A bench-mounted robot arm stands on this part, which passes up to 150 N·m of tilting or twisting to the bench and lets in the supply cable; 3,000 are needed a year, for indoor use with dust and splashes. Measured from the bench and the arm's vertical axis, with the cable side at 0°, it meets four M8 bolts on a 132 mm circle at 45° and every 90°, two 8 mm pins on a 120 mm circle at 90° and 270°, and at 55 mm height a 115 mm flange with an 89.92 × 4 mm spigot. That flange is held by ten M4 screws on a 102 mm circle, at 21°, 54° and every 36°, and a radial M3 screw at 180°, 2.6 mm under the face; an M16 × 1.5 cable gland, tightened with a 19 mm socket, and an M4 earth screw inside complete the list.

The foot must spread a 115 mm joint face to bolts on a 132 mm circle, so it is a cone, 149 mm across at the bench. At 150 N·m the worst bolt takes 2 × 150 / (4 × 0.066) = 1.1 kN. The bolts sit in 16 mm scallops on ledges 12 mm thick, where a key reaches them from above.

I cast it in A356 in a permanent mould. The hollow is wider than the 90 mm opening above it, so a sand core forms it and leaves walls of about 5 mm and a 6 mm floor. Under the top face the metal is only 6 mm thick, and each M4 thread gets its own boss, 13 mm deep, instead of a heavy ring.

The gland's seat is 28 mm across, to take the socket. The radial screw's hole starts on a small flat, since a drill would wander on the cone. Faces, pilot and threads are machined, and clear powder protects the rest.

The part in build123d (millimetres):

```python
"""Foot."""

import math
from types import SimpleNamespace as Sizes
from build123d import *

SHOULDER_HEIGHT = 125
UPPER_OFFSET = 135.85
PITCH = {2: 0.4, 3: 0.5, 4: 0.7, 5: 0.8, 6: 1, 8: 1, 10: 1, 16: 1.5}  # M8, M10 and M16 are fine threads
CLEAR = {2: 2.4, 3: 3.4, 4: 4.5, 5: 5.5, 6: 6.6}
LEAD_IN, EDGE_BREAK = 0.5, 0.3
GEAR_FLOAT = 0.06  # on the radius: the gear centres itself on the wave generator, which the bearings' seats may put 0.047 off the housing's axis
CAST_FILLET = 2
PILLAR = 13.5
LONG_POST = 30
LARGE_POST = 25
PLATE = 3.04
SPACER = 0.4
BOARD = 1.6
WHEEL = 1.8
FRICTION_WASHER = 0.46
BRAKE_SHIM = 0.3
READ_HEAD = (9, 15, 3.5)
READ_GAP = 1
DISC = 0.6
SHIELD_LIP = 1
SEAL_STOP = 1
MAGNET_HEIGHT = 6
WIRE_BUSH = Sizes(skirt=3.3, crown=1.7, mouth=1.5, play=0.02)  # on the axle, above it, radius of its mouth
LARGE_FACE = Sizes(r=57.5, circle=51, screws=10, thread=4, length=12, tapped=9, pilot=45, spigot=4, rim=3.5, lip=1.5, gap=5.5, hub=45, keyhole=8.7, twist=9, slide=55.1, stretch=0.6, align=180)
ODD_SCREW = 3  # degrees by which one screw of a face stands out of step, so that the flange goes on one way only
ALIGN = Sizes(below=2.6, length=8, engaged=3, tapped=6, notch=3.1, notch_centre=2)
CAST_PORT = Sizes(flange=6, boss_width=9, boss_depth=13, fillet=1.5)  # in foot and elbow bend, each thread has a boss behind a thin flange


def module(**sizes):
    """A joint module. Its origin is where its axis meets the side port's; +Z is the cap, +X the port. Round sizes are radii unless named _d."""
    s = Sizes(**sizes)
    s.rim_top = -s.out + s.face.rim
    s.end = s.rim_top + s.face.gap
    s.grease_z = s.rim_top + 1.7
    s.gear_seat = s.gear + GEAR_FLOAT
    s.shoulder = s.spline_face + s.gear_length
    s.seal_floor = s.shoulder + s.seal_width
    s.front_bearing = s.seal_floor + SEAL_STOP
    s.floor = s.front_bearing + s.bearing_width
    s.pocket_floor = s.floor + 1.5
    s.stack_z = s.floor + s.stack_rise
    s.boss_top = min(s.floor, s.stack_z)  # the front bearing's boss stays under the head that bores the stator's seat
    s.rotor_seat = s.stack_z + s.rotor_recess
    s.rotor_seat_top = s.stack_z + s.stack - s.rotor_recess
    s.winding_top = s.stack_z + s.stack + s.end_turns
    s.winding_floor = s.floor - s.trough - s.winding_groove
    s.winding_roof = s.winding_top + 1
    s.shield_foot = s.winding_roof - s.winding_groove
    s.deck = s.shield_foot + s.shield_spigot
    s.shield_top = s.deck + s.shield
    s.preload_z = s.shield_top - SHIELD_LIP - s.preload_spring.height
    s.rear_bearing = s.preload_z - s.bearing_width
    s.brake_seat = s.shield_top + 1.3
    s.wheel_z = s.brake_seat + FRICTION_WASHER
    s.shim_z = s.wheel_z + WHEEL + FRICTION_WASHER
    s.brake_spring_z = s.shim_z + BRAKE_SHIM
    s.hub_z = s.brake_spring_z + s.brake_spring.height
    s.plate_z = s.shield_top + PILLAR
    s.disc_z = s.plate_z - READ_HEAD[2] - READ_GAP - DISC
    s.shaft_top = s.plate_z - 1.5
    s.board_z = s.plate_z + PLATE + SPACER
    s.board_top = s.board_z + BOARD
    s.axle_foot = -s.out - s.face.spigot + 1
    s.magnet_z = s.board_z - 0.2
    s.axle_step = s.magnet_z - 0.4
    s.axle_top = s.magnet_z + MAGNET_HEIGHT + WIRE_BUSH.skirt
    return s


_large = dict(
    name="Large", face=LARGE_FACE, port=LARGE_FACE, r=58, out=70, side=UPPER_OFFSET - 70, seam=47,
    cap_top=68, crown=44, crown_slope=3, post_circle=48, posts=((0, LONG_POST), (120, LARGE_POST), (240, LARGE_POST)),  # posts: angle, length
    dome=((0, 0), (0.09, 0.3), (0.21, 0.6), (0.38, 0.83), (0.65, 0.96), (1, 1)),  # from the cap's lip to its crown: share of the way in, share of the way up
    # size 25 hat-type strain wave gear
    gear_size=25, gear=55, gear_length=34, spline_face=-62, spline=42.5, spline_width=12, teeth=31.5, brim=3, outer_ring=19, cam_bore=14.5,
    gear_circle=51, gear_screws=12, gear_screw=30, output_circle=38.5, output_screws=16, output_screw=25, output_seat=-68, grease_circle=24,
    # motor, shaft and axle
    stator=42.5, stator_bore=31.5, rotor_bore=18, stack=23, stack_rise=-1, trough=5, end_turns=5.5, sleeve=46.5, lead_circle=37, lead_hole_d=8,
    winding_groove=2.5, rotor_recess=5,  # depths: the end windings reach into housing and end shield, and the rotor's hub clears the bearings
    shaft=15, shaft_bore=12, shaft_shoulder=16.6, shaft_collar=20, bearing=21, bearing_width=7, seal_section=3.5, seal_width=4,
    shield_spigot=3, shield=3.5, axle_d=22, axle_bore=9.46, magnet=13.5, magnet_bore=10.5,
    # press fits, on the radius; at their loosest the wave generator holds 30 N m and the encoder hub 900 N
    cam_press=0.018, hub_press=0.025, axle_press=0.018, shield_press=0.017,
    # wave springs: on the bearings against the gear's 120 N of thrust, and on an oiled brake (friction 0.1) of 1.5 N m, 151 N m at the joint
    waves=4, wave_wall=3.4, slip_torque=1.5,
    preload_spring=Sizes(turns=2, strip=0.46, free=3.51, height=2.44, newtons=232), brake_spring=Sizes(turns=3, strip=0.46, free=3.97, height=2.74, newtons=400),
    # brake, encoder and board
    collar=16, friction=21, shim=22.5, arms=4, arm_width=8, pin_circle=32, disc=26, head_circle=28.5, board=52, notch=(22, 43, 14),  # notch: angle, root, width
    sockets=dict(J1=(7, -22), J2=(21, 17), J3=(-23, -30), J4=(-14, 32), J5=(30, -27), J6=(36, -18), J7=(32, 16), J8=(-6, -22)),
    windows=dict(J1=(0, 0, 11, 6), J2=(0, 0, 11, 6), J3=(0, 0, 16, 6), J8=(-0.5, 0, 5, 7)),  # windows: x and y from the socket, length, width
    rated=108, peak=150)
LARGE = module(**_large)
FOOT_D, FOOT_HEIGHT, FOOT_BAND, FOOT_LEDGE = 149, SHOULDER_HEIGHT - LARGE.out, 6, 12
FOOT_WALL, FOOT_FLOOR, FOOT_FILLET = 5, 6, 3
FOOT_SPOT_D, FOOT_SPOT_AT = 8, LARGE_FACE.r - LARGE_FACE.pilot - 0.2  # the alignment hole starts on a spot face in the cone, so far beyond the pilot
BOLT_CIRCLE, BOLT_HOLE_D, SCALLOP_D = 66, 8.5, 16
FOOT_PIN_CIRCLE, FOOT_PIN_ANGLES, FOOT_PIN_D, FOOT_PIN_DEPTH = 60, (90, 270), 8, 10
EARTH_AT = (0, 28)
EARTH_BOSS_D = 14
EARTH_SEAT = 7
GLAND_X = 66
GLAND_Z = 16
GLAND_THREAD = 16
GLAND_TAPPED = 9
GLAND_SEAT_D, GLAND_BOSS_D = 28, 35  # the seat takes the socket spanner that tightens the gland


def circle_angles(count):
    """Angles of a screw circle that straddles the X axis."""
    return [(k + 0.5) * 360 / count for k in range(count)]


def face_angles(face):
    return [angle + ODD_SCREW * (k == 0) for k, angle in enumerate(circle_angles(face.screws))]


def around(r, angles, z=0.0, flip=False):
    return [Rot(0, 0, a) * Pos(r, 0, z) * Rot(180 * flip, 0, 0) for a in angles]


def chamfered(corners):
    """The points of an outline whose corners are (r, z) or (r, z, chamfer)."""
    points = []
    for before, here, after in zip([corners[-1], *corners], corners, [*corners[1:], corners[0]]):
        if len(here) == 2:
            points.append(here)
            continue
        for other in (before, after):
            part = here[2] / math.dist(here[:2], other[:2])
            points.append((here[0] + (other[0] - here[0]) * part, here[1] + (other[1] - here[1]) * part))
    return points


def half_section(corners):
    with BuildSketch(Plane.XZ) as sketch:
        with BuildLine():
            Polyline(*chamfered(corners), close=True)
        make_face()
    return sketch.sketch


def turned(corners):
    with BuildPart() as piece:
        revolve(half_section(corners), Axis.Z)
    return piece.part


UP, DOWN = (Align.CENTER, Align.CENTER, Align.MIN), (Align.CENTER, Align.CENTER, Align.MAX)


def bore(d, depth):
    Cylinder(d / 2, depth, align=DOWN, mode=Mode.SUBTRACT)


def drill_depth(thread, tapped):
    return tapped + 1.6 * PITCH[thread]


def tapped_hole(thread, tapped):
    bore(thread, tapped)
    bore(thread - PITCH[thread], drill_depth(thread, tapped))


def pilot_depth(face):
    return face.spigot + 0.5


def alignment_place(face, beyond_pilot):
    return Rot(0, 0, face.align) * Pos(face.pilot + beyond_pilot, 0, -ALIGN.below) * Rot(0, 90, 0)


def twist_lock_port(face, place):
    """Pilot bore and threads of a port that looks along +Z of place."""
    depth = pilot_depth(face)
    pilot = turned([(0, -depth), (face.pilot, -depth), (face.pilot, -LEAD_IN), (face.pilot + 2 * LEAD_IN, LEAD_IN), (0, LEAD_IN)])
    add(place * pilot, mode=Mode.SUBTRACT)
    with Locations(*[place * spot for spot in around(face.circle, face_angles(face))]):
        tapped_hole(face.thread, face.tapped)
    clear, outside = CLEAR[3] / 2, face.r - face.pilot
    alignment_hole = turned([(0, -ALIGN.tapped - 1), (1.5, -ALIGN.tapped - 1), (1.5, 0), (clear, 0.12), (clear, outside), (0, outside)])
    add(place * alignment_place(face, ALIGN.tapped) * alignment_hole, mode=Mode.SUBTRACT)


def radial_slots(r, angles, width, z=0.0):
    """Slots that start on a circle and run outward."""
    with BuildSketch(Plane.XY.offset(z)) as slots:
        with Locations(*around(r + 10, angles)):
            SlotCenterToCenter(20, width)
    return slots.sketch


def thread_bosses(face):
    """What a core leaves standing behind a port's threads; each boss runs out to the wall."""
    with BuildPart() as bosses:
        extrude(radial_slots(face.circle, face_angles(face), CAST_PORT.boss_width), -CAST_PORT.boss_depth)
        fillet(bosses.edges().group_by(Axis.Z)[0], CAST_FILLET)
    return bosses.part


def foot_section():
    f = LARGE_FACE
    return [(0, 0), (FOOT_D / 2, 0, LEAD_IN), (FOOT_D / 2, FOOT_BAND), (f.r, FOOT_HEIGHT - 1), (f.r, FOOT_HEIGHT, EDGE_BREAK),
            (f.pilot, FOOT_HEIGHT, LEAD_IN), (f.pilot, FOOT_HEIGHT / 2), (0, FOOT_HEIGHT / 2)]


FOOT_PORT, GLAND_SEAT = Pos(0, 0, FOOT_HEIGHT), Pos(GLAND_X, 0, GLAND_Z) * Rot(0, 90, 0)
FOOT_SPOT = FOOT_PORT * alignment_place(LARGE_FACE, FOOT_SPOT_AT)


def foot_bosses():
    """Over the pin seats, behind the gland and round the scallops"""
    with BuildPart() as bosses:
        extrude(radial_slots(FOOT_PIN_CIRCLE, FOOT_PIN_ANGLES, FOOT_PIN_D + 2 * FOOT_WALL), FOOT_PIN_DEPTH + FOOT_FLOOR)
        fillet(bosses.edges().group_by(Axis.Z)[-1], FOOT_FILLET)
        with BuildSketch(Plane.YZ.offset(GLAND_X - GLAND_TAPPED)):
            SlotCenterPoint((0, 0), (0, GLAND_Z), GLAND_BOSS_D)
        extrude(amount=FOOT_D / 4)
        fillet(bosses.edges(Select.LAST).group_by(Axis.X)[0], FOOT_FILLET)
        extrude(radial_slots(BOLT_CIRCLE, circle_angles(4), SCALLOP_D + 2 * FOOT_WALL), FOOT_HEIGHT)
    return bosses.part


def foot_room(earth_seat=EARTH_SEAT):
    """The cored hollow, whose wall follows the cone"""
    taper, ceiling = (FOOT_D / 2 - LARGE_FACE.r) / (FOOT_HEIGHT - 1 - FOOT_BAND), FOOT_HEIGHT - CAST_PORT.flange
    wall = [(FOOT_D / 2 - FOOT_WALL - taper * (z - FOOT_BAND), z) for z in (FOOT_FLOOR, ceiling)]
    with BuildPart() as room:
        with BuildSketch(Plane.XZ) as section:
            Polygon((0, FOOT_FLOOR), *wall, (0, ceiling), align=None)
            fillet(section.vertices().sort_by(Axis.X)[2:], FOOT_FILLET)
        revolve(axis=Axis.Z)
        add(foot_bosses(), mode=Mode.SUBTRACT)
        fillet(room.edges(Select.NEW), CAST_FILLET)
        add(FOOT_PORT * thread_bosses(LARGE_FACE), mode=Mode.SUBTRACT)
        fillet(room.edges(Select.NEW), CAST_PORT.fillet)
        with BuildSketch():
            with Locations(EARTH_AT):
                Circle(EARTH_BOSS_D / 2 + EARTH_SEAT)
        extrude(amount=earth_seat, taper=45, mode=Mode.SUBTRACT)
    return room.part


with BuildPart() as foot:
    revolve(half_section(foot_section()), Axis.Z)
    add(foot_room(), mode=Mode.SUBTRACT)
    extrude(radial_slots(BOLT_CIRCLE, circle_angles(4), SCALLOP_D, FOOT_LEDGE), FOOT_HEIGHT, mode=Mode.SUBTRACT)
    with Locations(*around(BOLT_CIRCLE, circle_angles(4))):
        Hole(BOLT_HOLE_D / 2)
    twist_lock_port(LARGE_FACE, FOOT_PORT)
    with Locations(FOOT_SPOT):
        Cylinder(FOOT_SPOT_D / 2, 5, align=UP, mode=Mode.SUBTRACT)
    with Locations(*around(FOOT_PIN_CIRCLE, FOOT_PIN_ANGLES, flip=True)):
        bore(FOOT_PIN_D, FOOT_PIN_DEPTH)
        bore(FOOT_PIN_D - 0.2, FOOT_PIN_DEPTH + 1)
    with Locations((*EARTH_AT, EARTH_SEAT)):
        bore(4, EARTH_SEAT)
    with Locations(GLAND_SEAT):
        Cylinder(GLAND_SEAT_D / 2, 15, align=UP, mode=Mode.SUBTRACT)
        bore(GLAND_THREAD, GLAND_TAPPED)

result = foot.part
```
